In a compressor cabinet, one fan draws air in through a duct's side wall and blows it up through an oil cooler. Design the duct; 1,500 are needed yearly.

Datum: outer face of that wall (x 0, cabinet side at x -134), inner front face (y 0), tray (z 0).

- Fan: axis y 220, z 183, adjustable 15 up and down. Wheel 250 across, between x -66 and -14; its 116 hub passes the wall.
- Cooler: 380 wide; end tanks 30 wide, 95 high, centred on z 691, with ports facing +x. M6 threads at x -29 and -109; z 721 in front, 661 behind.
- A 94 pulley at y 220, z 464 must come out through the wall.
- Drive belts, 10 wide and 8 deep, are drawn out from the front, past the wheel.
- Tray: M8 threads at x 20, y 30 and 358; a rim up to z 28.5 along the cabinet side.
- Cabinet side: screws at y -13, z 298 and 630.
- Roof at z 747.

Three walls are enough, because the cabinet side closes the fourth. They are one laser-cut blank of 1.21 galvanised sheet, folded to 380 inside so that the cooler fits between front and rear and is bolted through both.

The eye is 180. Around the 116 hub that leaves 32, and still 17 with the fan 15 off centre. Between wheel and wall there are just over 12, so a belt 10 wide passes at any setting. The front wall has a 100 x 470 opening through which the belt comes out; four press-in nuts hold its hatch. A 112 hole lets the 94 pulley through; two M6 press-in nuts hold the cover that shuts it.

The tanks would foul the folded corners, so notches run through both bends up to the top edge, and the ports come out there. A 36 foot turns outward, where its two M8 bolts can be reached. A 24 flange at the front left takes the side's screws, and the lower corners at the cabinet side are notched 30 high to clear the tray's rim.

The part in build123d (millimetres):

```python
"""Fan duct."""

from itertools import pairwise
from math import cos, pi, radians, sin, sqrt
from build123d import *

RIGHT, BACK, UP = Vector(1, 0, 0), Vector(0, 1, 0), Vector(0, 0, 1)
LEFT, FORE, DOWN = -RIGHT, -BACK, -UP
PLAN = Plane.XY
FRONT = Plane.XZ
CUT = Mode.SUBTRACT


def on(point, way, x=None):
    """A place at point, with its z along way and its x along x."""
    return Plane(point, x_dir=x or (BACK if abs(way.X) > 0.9 else RIGHT - way * way.X), z_dir=way).location


def behind(place, depth):
    """A nut on the far side of what lies under place."""
    return place * on((0, 0, -depth), DOWN)


def screws(table, *keys):
    return [place for key in keys or table for place in table[key]]


def polar(r, angle, x=0):
    return x + r * cos(radians(angle)), r * sin(radians(angle))


CLEAR = {4: 4.5, 5: 5.5, 6: 6.6, 8: 9, 10: 11, 12: 13.5}  # ISO 273
CLINCH = {5: (6.4, 8.7, 2), 6: (8.7, 11, 4)}  # self-clinching nuts: hole, body and height
NUT_HOLE = CLINCH[5][0]
CLINCH_HOLE = CLINCH[6][0]
FOOT_X = 410
FOOT_Y = 230
FOOT_HOLE_Z = 30
DECK_X0 = -535
DECK_Z = 610
BRACKET_T = 1.9
CAB_W = 693
CAB_H = 750
PANEL_T = 1.21
TRAY_T = 1.52
TRAY_RIM = 30
CAB_X1, ROOF_Z, FLOOR_Z = DECK_X0 + CAB_W, DECK_Z + CAB_H, DECK_Z + TRAY_T
JAMB_Y = -250
REAR_Y = 268.5
INNER_H = CAB_H - PANEL_T
HINGE_X = 0
HINGE_Y = -277.5
HINGES_Z = (688, 1258)
HINGE_L = 48
LEAF_T = 3
SIGHT_X = -128
SIDE_SCREW_Y, SIDE_SCREW_Z = 233, 1242
CONTROL_X = 74
CUBICLE_X0, CUBICLE_D = -8, 150
CUBICLE_Y = JAMB_Y + CUBICLE_D - PANEL_T
RAILS_Z = (810, 1030, 1175)
TRANSFORMER_Z = 1285
SUPPLY_X = 86
ENTRY_Z = 677
MAINS_FLANGE_T = 3
ISOLATOR_X = -70
DUCT_X1, DUCT_Y0, DUCT_W, FAN_EYE = -400, -140, 380, 180
HATCH_X = -465
HATCH_Z = 910
HATCH_HOLE = (100, 470)
HATCH_SCREW_Y = 248
PULLEY_HOLE = 112
PULLEY_BOLT_Y = 68
WEB_X, DRIVE_Y, MOTOR_Z = -320, 80, 795
FRAME_T = 4.76
FRAME_HALF = 145
MOUNT_H = 30
FRAME_Z = FLOOR_Z + MOUNT_H
SLIDE_T = 6.35
SHAFT_L = 60
LARGE_PD = 132
SMALL_PD = 90
BELT_L = 912
FREE_BELT = BELT_L - pi * (LARGE_PD + SMALL_PD) / 2
CENTRES = (FREE_BELT + sqrt(FREE_BELT**2 - 2 * (LARGE_PD - SMALL_PD) ** 2)) / 4
PULLEY_X = WEB_X + SLIDE_T - SHAFT_L
FAN_WALL = 4
FAN_HOLES = [polar(42, a) for a in (90, 210, 330)]
GUARD_X0 = DUCT_X1 + 4 - WEB_X
GUARD_X1 = -10
GUARD_H = 510
GUARD_BOLT_X = 20
GUARD_BOLTS_Z = (160, 350)
AIR_END_HOLES = [(x, y) for x in (-38, 78) for y in (-38, 38)]
VESSEL_Y = -160
VESSEL_BASE_T = 15.88
VESSEL_Z = FLOOR_Z + VESSEL_BASE_T
VESSEL_HOLES = [(x, y) for x in (-88, 88) for y in (-52, 52)]
COOLER_Z = 1303
COOLER_TANK = (131, 30, 95)
TUBE_PITCH = 16
FIRST_TUBE = 20
COOLER_HOLES = [(-FIRST_TUBE - TUBE_PITCH * k, 30) for k in (0.5, 5.5)]
DRYER_X0 = 196
DRYER_Y0 = -268
DRYER_W = 387
DRYER_D = 358
PLINTH_H = 10
SKIN_T, PLINTH_T = PANEL_T, TRAY_T
SOLE_SCREW = 18
DRYER_REAR_Y = DRYER_D - SKIN_T
GRILLE_X = 177
GRILLE_W = 268
LID_SCREWS_Y, LID_SCREW_Z, LID_WASHER = (25, 382), 455, (5.1, 16.2, 1.2)  # NF E 25-511 L
TERMINAL_LUG_X = 18
TERMINAL_LUG_T = 2
DRYER_HOLES = [(x, y) for x in (30, DRYER_W - 30) for y in (120, 321)]
COIL_Z = 137
SHROUD_Y = 80
BLOWER_Y = 160
CORE_X = 110
CORE_Z = 350
LAGGING_T = 15
POST_HOLES = [(x, y) for x in (-35, 35) for y in (-90, 90)]
STAND_T = 2.66
STAND_HALF = 64
STAND_FOOT = (-247, -25.5)
STAND_SCREW_X = 48
OPENING_Z = (98, 236)
REAR = Pos(DECK_X0, REAR_Y, DECK_Z)
CUBICLE, DUCT = Pos(CUBICLE_X0, JAMB_Y, FLOOR_Z), Pos(DUCT_X1, DUCT_Y0, FLOOR_Z)
HINGES = [Pos(HINGE_X, HINGE_Y, z) for z in HINGES_Z]
RAILS = [on((CONTROL_X, CUBICLE_Y, z), FORE) for z in RAILS_Z]
TRANSFORMER = on((CONTROL_X, CUBICLE_Y, TRANSFORMER_Z), FORE)
FRAME = Pos(WEB_X, DRIVE_Y, FRAME_Z)
AIR_END = on((WEB_X, DRIVE_Y, MOTOR_Z + CENTRES), RIGHT)
LARGE_PULLEY, SMALL_PULLEY = (on((PULLEY_X, DRIVE_Y, MOTOR_Z + rise), RIGHT) for rise in (0, CENTRES))
HATCH, PULLEY_COVER = on((HATCH_X, DUCT_Y0 - PANEL_T, HATCH_Z), FORE), on((DUCT_X1 - PANEL_T, DRIVE_Y, MOTOR_Z + CENTRES), LEFT)
GUARD, REAR_GUARD = (FRAME * Pos(0, y, 0) for y in (-FRAME_HALF, FRAME_HALF))
VESSEL = Pos(SIGHT_X, VESSEL_Y, VESSEL_Z)
COOLER = Pos(DUCT_X1 - PANEL_T, DUCT_Y0 + DUCT_W / 2, COOLER_Z)
DRYER = Pos(DRYER_X0, DRYER_Y0, DECK_Z)
DRYER_REAR = DRYER * Pos(0, DRYER_REAR_Y, 0)
CONDENSER = DRYER * Pos(GRILLE_X, 0, 0)
BLOWER_FOOT = DRYER * Pos(GRILLE_X, BLOWER_Y, PLINTH_H)
STAND, DRAIN_COVER = DRYER_REAR * Pos(CORE_X, -SKIN_T, PLINTH_H), DRYER_REAR * on((CORE_X, 0, sum(OPENING_Z) / 2), BACK)
EXCHANGER = STAND * on((0, -STAND_T - LAGGING_T, CORE_Z - PLINTH_H), FORE)
POSTS = [EXCHANGER * Pos(x, y, -LAGGING_T) for x, y in POST_HOLES]
DRYER_TERMINALS = DRYER * Pos(90, 208, PLINTH_H)
MAINS_INLET = on((SUPPLY_X, REAR_Y, ENTRY_Z), BACK)
RIM_Z, RAIL_SCREW_Z = DECK_Z + 18, ROOF_Z - 42
PANEL_SCREWS = {
    "rails": [rail * Pos(x, 0, 1) for rail in RAILS for x in (-50, 50)],
    "transformer": [TRANSFORMER * Pos(x, y, 2) for x in (-28, 28) for y in (-38, 38)],
    "rear": [REAR * on((x, 0, RIM_Z - DECK_Z), BACK) for x in (60, CAB_W / 2, CAB_W - 60)],
    "mains inlet": [MAINS_INLET * Pos(x, y, MAINS_FLANGE_T) for x in (ISOLATOR_X - 36, 36) for y in (-24, 24)],
    "left rim": [on((DECK_X0, y, RIM_Z), LEFT) for y in (-SIDE_SCREW_Y, 0, SIDE_SCREW_Y - 20)],
    "left rear": [on((DECK_X0, 255, z), LEFT) for z in (910, SIDE_SCREW_Z)],
    "left duct": [on((DECK_X0, DUCT_Y0 - 13, z), LEFT) for z in (910, SIDE_SCREW_Z)],
    "right rim": [on((CAB_X1, y, RIM_Z), RIGHT) for y in (-70, SIDE_SCREW_Y)],
    "right jamb": [on((CAB_X1, -SIDE_SCREW_Y, SIDE_SCREW_Z), RIGHT)],
    "right front": [on((CAB_X1, -130, 830), RIGHT)],
    "right rear": [on((CAB_X1, SIDE_SCREW_Y, z), RIGHT) for z in (830, SIDE_SCREW_Z)],
    "jamb": [hinge * on((CUBICLE_X0 - LEAF_T, y, -HINGE_L / 4), LEFT) for hinge in HINGES for y in (36, 50)],
    "rail left": [on((DECK_X0, -SIDE_SCREW_Y, RAIL_SCREW_Z), LEFT)],
    "rail right": [on((CUBICLE_X0 - PANEL_T, JAMB_Y + 20, RAIL_SCREW_Z), LEFT)],
    "guard": [GUARD * on((x, -PANEL_T, GUARD_H - 14), FORE) for x in (GUARD_X0 + 14, GUARD_X1 - 24)],
    "hatch": [HATCH * Pos(x, y, PANEL_T) for x in (-25, 25) for y in (-HATCH_SCREW_Y, HATCH_SCREW_Y)],
    "roof rear": [Pos(x, REAR_Y - 13, ROOF_Z) for x in (-360, 110)],
    "roof left": [Pos(-480, JAMB_Y + 16, ROOF_Z)],
    "roof right": [Pos(110, JAMB_Y + 16, ROOF_Z)],
}
DRYER_SCREWS = {
    "front": [DRYER * Pos(x, SOLE_SCREW, PLINTH_H + SKIN_T) for x in (25, DRYER_W - 25)],
    "rear": [DRYER_REAR * Pos(x, -SOLE_SCREW, PLINTH_H + SKIN_T) for x in (25, DRYER_W / 2, DRYER_W - 55)],
    "stand foot": [STAND * Pos(-STAND_HALF - SOLE_SCREW, y, STAND_T) for y in (STAND_FOOT[0] + 40, STAND_FOOT[1] - 40)],
    "stand legs": [STAND * on((x, SKIN_T, 20), BACK) for x in (-STAND_SCREW_X, STAND_SCREW_X)],
    "drain cover": [DRAIN_COVER * Pos(x, y, SKIN_T) for x in (-STAND_SCREW_X, STAND_SCREW_X) for y in (-60, 60)],
    "grille left": [CONDENSER * on((-GRILLE_W / 2 - 2 * SKIN_T, 12, z), LEFT) for z in (COIL_Z - 60, COIL_Z + 60)],
    "grille right": [CONDENSER * on((GRILLE_W / 2 + 2 * SKIN_T, 12, z), RIGHT) for z in (COIL_Z - 90, COIL_Z + 90)],
    "condenser": [CONDENSER * Pos(x, SHROUD_Y + SOLE_SCREW, PLINTH_H + SKIN_T) for x in (-115, 115)],
    "blower": [BLOWER_FOOT * Pos(x, SOLE_SCREW, PLINTH_T) for x in (-22, 22)],
    "terminals": [DRYER_TERMINALS * Pos(x, 0, TERMINAL_LUG_T) for x in (-TERMINAL_LUG_X, TERMINAL_LUG_X)],
    "left": [DRYER * on((11, DRYER_D, z), BACK) for z in (50, 300)],
    "right": [DRYER * on((DRYER_W - 11, DRYER_D, z), BACK) for z in (50, 300)],
    "lid left": [DRYER * on((-LID_WASHER[2], y, LID_SCREW_Z), LEFT) for y in LID_SCREWS_Y],
    "lid right": [DRYER * on((DRYER_W + LID_WASHER[2], y, LID_SCREW_Z), RIGHT) for y in LID_SCREWS_Y],
}
SHEET_NUTS = {sheet: [behind(screw, grip) for grip, *keys in rows for screw in screws(table, *keys)] for sheet, table, *rows in (  # clinch nuts, by the sheet that holds them
    ("Base tray", PANEL_SCREWS, (PANEL_T + TRAY_T, "rear", "left rim", "right rim")),
    ("Rear panel", PANEL_SCREWS, (2 * PANEL_T, "left rear", "right rear", "roof rear"), (MAINS_FLANGE_T + PANEL_T, "mains inlet")),
    ("Top rail", PANEL_SCREWS, (2 * PANEL_T, "rail left", "roof left")),
    ("Cubicle", PANEL_SCREWS, (1 + PANEL_T, "rails"), (2 + PANEL_T, "transformer"), (2 * PANEL_T, "right front", "roof right")),
    ("Door frame", PANEL_SCREWS, (LEAF_T + 2 * PANEL_T, "jamb"), (3 * PANEL_T, "right jamb", "rail right")),
    ("Fan duct", PANEL_SCREWS, (2 * PANEL_T, "left duct", "hatch")),
    ("Rear belt guard", PANEL_SCREWS, (2 * PANEL_T, "guard")),
    ("Dryer base", DRYER_SCREWS, (SKIN_T + PLINTH_T, "front", "rear", "condenser"), (2 * PLINTH_T, "blower"), (TERMINAL_LUG_T + PLINTH_T, "terminals"), (STAND_T + PLINTH_T, "stand foot")),
    ("Exchanger stand", DRYER_SCREWS, (SKIN_T + STAND_T, "stand legs"), (2 * SKIN_T + STAND_T, "drain cover")),
    ("Dryer rear", DRYER_SCREWS, (2 * SKIN_T, "left", "right")),
    ("Dryer lid", DRYER_SCREWS, (LID_WASHER[2] + 2 * SKIN_T, "lid left", "lid right")),
    ("Condenser frame", DRYER_SCREWS, (2 * SKIN_T, "grille left", "grille right")),
)}
LONG_BOLTS = {
    "vessel": [VESSEL * Pos(x, y, 0) for x, y in VESSEL_HOLES],
    "dryer": [DRYER * Pos(x, y, PLINTH_H + STAND_T * (x < CORE_X)) for x, y in DRYER_HOLES],
}
SHORT_BOLTS = {
    "bracket": [on((FOOT_X, -FOOT_Y - BRACKET_T, FOOT_HOLE_Z), FORE)],
    "tray": [Pos(x, y, FLOOR_Z) for x, y in ((-490, -210), (115, 225))],
    "duct": [DUCT * Pos(20, y, PANEL_T) for y in (30, DUCT_W - 22)],
    "cubicle": [CUBICLE * Pos(x, 60, PANEL_T) for x in (35, 125)],
    "air end": [AIR_END * on((x, y, -FRAME_T), DOWN) for x, y in AIR_END_HOLES],
}
M8_BOLTS = SHORT_BOLTS | LONG_BOLTS
M6_BOLTS = {
    "fan": [LARGE_PULLEY * on((x, y, -FAN_WALL), DOWN) for x, y in FAN_HOLES],
    "guard": [GUARD * on((GUARD_BOLT_X, -PANEL_T, z), FORE) for z in GUARD_BOLTS_Z],
    "rear guard": [REAR_GUARD * on((GUARD_BOLT_X, PANEL_T, z), BACK) for z in GUARD_BOLTS_Z],
    "cooler front": [COOLER * on((x, -DUCT_W / 2 - PANEL_T, z), FORE) for x, z in COOLER_HOLES],
    "cooler rear": [COOLER * on((x, DUCT_W / 2 + PANEL_T, -z), BACK) for x, z in COOLER_HOLES],
    "pulley cover": [PULLEY_COVER * Pos(0, y, PANEL_T) for y in (-PULLEY_BOLT_Y, PULLEY_BOLT_Y)],
    "exchanger": [behind(post, STAND_T + SKIN_T) for post in POSTS],
}
COVER_NUTS = [behind(bolt, 2 * PANEL_T) for bolt in M6_BOLTS["pulley cover"]]


def level(plane, at):
    """PLAN or FRONT, moved to that z or y."""
    return plane.offset(at * sum(plane.z_dir))


def pad(sketch, plane, start, end, mode=Mode.ADD):
    extrude(sketch, amount=end - start, dir=plane.z_dir * sum(plane.z_dir), mode=mode)


def prism(outline, plane, start, end, r=0, mode=Mode.ADD):
    """An outline with corners of radius r, from start to end across its plane."""
    with BuildSketch(level(plane, start)) as section:
        Polygon(*outline, align=None)
        if r:
            fillet(section.vertices(), r)
    pad(section.sketch, plane, start, end, mode)


def block(x, y, z, r=0, mode=Mode.ADD):
    """A block over three spans; a single number is a width about zero. r rounds the edges along z."""
    (x0, x1), (y0, y1), (z0, z1) = (span if isinstance(span, tuple) else (-span / 2, span / 2) for span in (x, y, z))
    prism([(x0, y0), (x1, y0), (x1, y1), (x0, y1)], PLAN, z0, z1, r, mode)


def turned(profile, places=(Location(),), mode=Mode.ADD):
    """A closed profile of (diameter, z) or (diameter, z, corner radius), revolved about the z of each place."""
    with BuildSketch(FRONT) as section:
        Polygon(*((d / 2, z) for d, z, *_ in profile), align=None)
        for d, z, r in (corner for corner in profile if len(corner) == 3):
            fillet(section.vertices().sort_by_distance((d / 2, z))[0], r)
    solid = revolve(section.sketch, Axis.Z, mode=Mode.PRIVATE)
    add([place * solid for place in places], mode=mode)


def stepped(start, *steps, places=(Location(),), mode=Mode.ADD):
    """A round bar or bore from z = start, through steps of (diameter, z where it ends)."""
    starts = [start, *(z for _, z in steps)]
    turned([(0, start), *(p for (d, z1), z0 in zip(steps, starts) for p in ((d, z0), (d, z1))), (0, starts[-1])], places, mode)


def pierce(d, own, *groups, reach=4):
    """Holes for the screws or fittings of these groups, in the piece that stands at own."""
    stepped(-reach, (d, reach), places=[own.inverse() * place for group in groups for place in group], mode=CUT)


def slots(plane, centre, size, pitch, count, at=0):
    """A field of punched slots through the sheet that lies at that level."""
    with Locations(level(plane, at)), Locations(centre), GridLocations(*pitch, *count):
        Box(*size, 4, mode=CUT)


def folded(line, t, plane, start, end, r=None):
    """Sheet of thickness t on the left of line, bent at each corner to the inside radius r (or t), from start to end across the plane."""
    near, r = [Vector(*p) for p in line], r or t
    ways = [(b - a).normalized() for a, b in pairwise(near)]
    lefts = [UP.cross(way) for way in ways]
    mitres = [lefts[0], *((a + b) / (1 + a.dot(b)) for a, b in pairwise(lefts)), lefts[-1]]
    far = [p + mitre * t for p, mitre in zip(near, mitres)]
    with BuildSketch(level(plane, start)) as section:
        Polygon(*near, *far[::-1], align=None)
        for k, (a, b) in enumerate(pairwise(ways), 1):
            inner, outer = (far[k], near[k]) if a.cross(b).Z > 0 else (near[k], far[k])
            fillet(section.vertices().sort_by_distance(inner)[0], r)
            fillet(section.vertices().sort_by_distance(outer)[0], r + t)
    pad(section.sketch, plane, start, end)


BEND = 2 * PANEL_T  # a panel's outside bend radius

left, near, far = DECK_X0 + PANEL_T - DUCT_X1, -PANEL_T, DUCT_W + PANEL_T
with BuildPart() as duct:
    folded([(left + PANEL_T, -24), (left + PANEL_T, near), (0, near), (0, far), (left, far)], PANEL_T, PLAN, BEND, INNER_H - TRAY_T - 2)
    block((left - 1, left + 5), (-25, far + 1), (0, TRAY_RIM), mode=CUT)
    folded([(-PANEL_T, 20), (-PANEL_T, 0), (36, 0)], PANEL_T, FRONT, 4, DUCT_W - 4)
    pierce(FAN_EYE, DUCT, [LARGE_PULLEY], reach=40)
    pierce(PULLEY_HOLE, DUCT, [PULLEY_COVER])
    pierce(CLINCH_HOLE, DUCT, COVER_NUTS)
    slots(FRONT, (HATCH_X - DUCT_X1, HATCH_Z - FLOOR_Z), HATCH_HOLE, (0, 0), (1, 1))
    for y in (near, far):  # the cooler's tanks lie in notches that run through the bends
        block((-8, 1), (y - 32, y + 32), (COOLER_Z - FLOOR_Z - COOLER_TANK[2] / 2 - 0.5, INNER_H), mode=CUT)
    pierce(CLEAR[8], DUCT, M8_BOLTS["duct"])
    pierce(CLEAR[6], DUCT, screws(M6_BOLTS, "cooler front", "cooler rear"))
    pierce(NUT_HOLE, DUCT, SHEET_NUTS["Fan duct"])

result = duct.part
```
